Two of the four guide rollers under a slide's carriage keep a fixed place and set its line of travel. Each needs a pin. Heights in mm from the roller's underside.

- Roller: bore 8, 11 thick; its inner ring must be held without play against a boss at height 11.
- Carriage: aluminium, reamed hole 9 from height 11 to 18.3, then a counterbore 13.5 × 3.2. Nothing may stand above that counterbore.
- The pin enters from above; the roller is put on from below and must be replaceable.
- At most 8 below the roller.
- The roller passes on 400 N radially and 160 N axially, together 4.4 N m of bending at height 11.
- The position must not change in service.
- 800 a year.

Bending and clamping both pass through a thin shank, so I turn the pin from 42CrMo4 and blacken it.

The 9.03 mm journal is pressed into the 9 mm hole and cannot creep. A 13 × 3 mm head stops it and lies 0.2 mm below the face. The roller sits on 7.98 mm, where 4.4 N m gives 32 × 4,400 / (π × 7.98³) = 88 MPa.

An M6 tail, 5.5 mm long, takes a washer and a thin nut. Journal and roller seat each stop 0.3 mm short of the ring's faces, so the nut squeezes the ring against the boss and not against the pin. At 7 N m the nut pulls about 7 / (0.2 × 0.006) = 5.8 kN. That is 290 MPa in the thread, which also calls for the alloy steel.

The part in FreeCAD (millimetres):

```python
"""Roller pin."""

import FreeCAD as App
import Part
from FreeCAD import Vector

LEAD_IN, SMALL_LEAD_IN = 0.5, 0.3
ROD_Z = 40
CAR_TOP = 56
ROLLER_W = 11
ROLLER_BORE = 8
ROLLER_LOW = ROD_Z - ROLLER_W / 2
PIN_HOLE = 9
PIN_CBORE_DEPTH = 3.2
PIN_HEAD_D = 13
PIN_HEAD_H = 3
PIN_HEAD_Z = CAR_TOP - PIN_CBORE_DEPTH - ROLLER_LOW
PIN_SEAT_D = ROLLER_BORE - 0.02
PIN_TIGHT_D = PIN_HOLE + 0.03
PIN_SHORT = 0.3  # the pin's steps stand clear, so that the nut clamps the inner ring on its boss
PIN_THREAD = 6
PIN_TAIL = 5.5


def step(diameter, low, high, lead_in):
    """A cylinder from low to high, chamfered at its lower end."""
    cylinder = Part.makeCylinder(diameter / 2, high - low, Vector(0, 0, low))
    rim = [e for e in cylinder.Edges if abs(e.CenterOfMass.z - low) < 1e-3]
    return cylinder.makeChamfer(lead_in, rim)


head = Part.makeCylinder(PIN_HEAD_D / 2, PIN_HEAD_H, Vector(0, 0, PIN_HEAD_Z))
journal = step(PIN_TIGHT_D, ROLLER_W + PIN_SHORT, PIN_HEAD_Z, SMALL_LEAD_IN)
seat = step(PIN_SEAT_D, PIN_SHORT, PIN_SHORT + ROLLER_W, SMALL_LEAD_IN)
tail = step(PIN_THREAD, -PIN_TAIL, PIN_SHORT, LEAD_IN)

result = head.multiFuse([journal, seat, tail]).removeSplitter()
Part.show(result)
```
